An operator's button box, 75 wide, 200 high and 65 deep, hangs beside a robot's column and gets hit on its emergency stop with up to 100 N. From the column's outer face (x), the box's back (y, positive to the rear) and its mid-height (z), the box spans x 4 to 79. It has M4 threads in its back at x 41.5, z ±70, and a cable gland 17.3 mm across that comes out underneath at x 41.5, y -19. The column offers M4 threads at y -20, z -80, -20 and 80. Cold dust settles on everything, and the box should come out upward for service. Supply 300 a year.

Pushing the stop button bends the bracket about the corner beside the column. With 100 N at 41.5 mm and half the 200 mm height sharing it, a 1.5 mm sheet sees 4,150 / (100 x 1.5² / 6) = 111 MPa. Stainless 304 yields at about 205 MPa and needs no paint where hands rub.

One laser-cut blank makes the bracket. A back plate carries the box, and a side flange 32 mm deep lies on the column with three M4 button-head screws. Their 2.2 mm heads fit the 2.5 mm between flange and box; 4 mm cap heads would block the box. A shelf runs below the box and ends in a 20 mm lip. Shelf and lip each stand 2 mm off the box, so it drops in from above and still can't swing forward if a screw works loose.

The gland passes a 20 mm hole in the shelf. The lip is bent first, then the side and the shelf, so the press brake can reach each bend.

CAD program (CadQuery, mm):

```python
"""Box cradle. Origin on the column, at the middle of the box's back."""

import cadquery as cq

BOX_W = 75
BOX_H = 200
BOX_LID = 33
BOX_BASE = 32
BOX_X = 4 + BOX_W / 2
BOX_BACK = 80
BOX_SCREWS = [(0, -70), (0, 70)]
CRADLE_T, CRADLE_W, CRADLE_LIP = 1.5, 81, 20
CRADLE_SCREWS = [(60, z) for z in (-80, -20, 80)]
CLEAR = {3: 3.4, 4: 4.5, 5: 5.5, 6: 6.6, 8: 9}

t, low = CRADLE_T, -BOX_H / 2 - CRADLE_T - 2
front = -BOX_LID - BOX_BASE - t - 2
shelf = CRADLE_W - 2 * t - 1

back = cq.Workplane("XY", origin=(2 * t, 0, low + 2 * t)).box(
    CRADLE_W - 2 * t, t, BOX_H / 2 - low - 2 * t, centered=False
)

# Side flange, bent forward along the column
side = (
    cq.Workplane("XY", origin=(0, 0, 2 - BOX_H / 2))
    .moveTo(0, t - 32)
    .lineTo(0, -t)
    .tangentArcPoint((2 * t, t), relative=False)
    .lineTo(4 * t, t)
    .lineTo(4 * t, 0)
    .lineTo(2 * t, 0)
    .tangentArcPoint((t, -t), relative=False)
    .lineTo(t, t - 32)
    .close()
    .extrude(BOX_H - 2)
)

# Shelf under the box, with its front lip
tray = (
    cq.Workplane("YZ", origin=(CRADLE_W - shelf, 0, 0))
    .moveTo(t, low + 4 * t)
    .lineTo(t, low + 2 * t)
    .tangentArcPoint((-t, low), relative=False)
    .lineTo(front + 2 * t, low)
    .tangentArcPoint((front, low + 2 * t), relative=False)
    .lineTo(front, low + CRADLE_LIP)
    .lineTo(front + t, low + CRADLE_LIP)
    .lineTo(front + t, low + 2 * t)
    .tangentArcPoint((front + 2 * t, low + t), relative=False)
    .lineTo(-t, low + t)
    .tangentArcPoint((0, low + 2 * t), relative=False)
    .lineTo(0, low + 4 * t)
    .close()
    .extrude(shelf)
)

box_holes = (
    cq.Workplane("XZ", origin=(BOX_X, t, 0))
    .pushPoints(BOX_SCREWS)
    .circle(CLEAR[4] / 2)
    .extrude(t)
)
column_holes = (
    cq.Workplane("YZ", origin=(0, -BOX_BACK, 0))
    .pushPoints(CRADLE_SCREWS)
    .circle(CLEAR[4] / 2)
    .extrude(t)
)
cable_hole = (
    cq.Workplane("XY", origin=(BOX_X, -BOX_BASE / 2 - 3, low))
    .circle(20 / 2)
    .extrude(t)
)

result = (
    back.union(side)
    .union(tray)
    .cut(box_holes)
    .cut(column_holes)
    .cut(cable_hole)
)
```
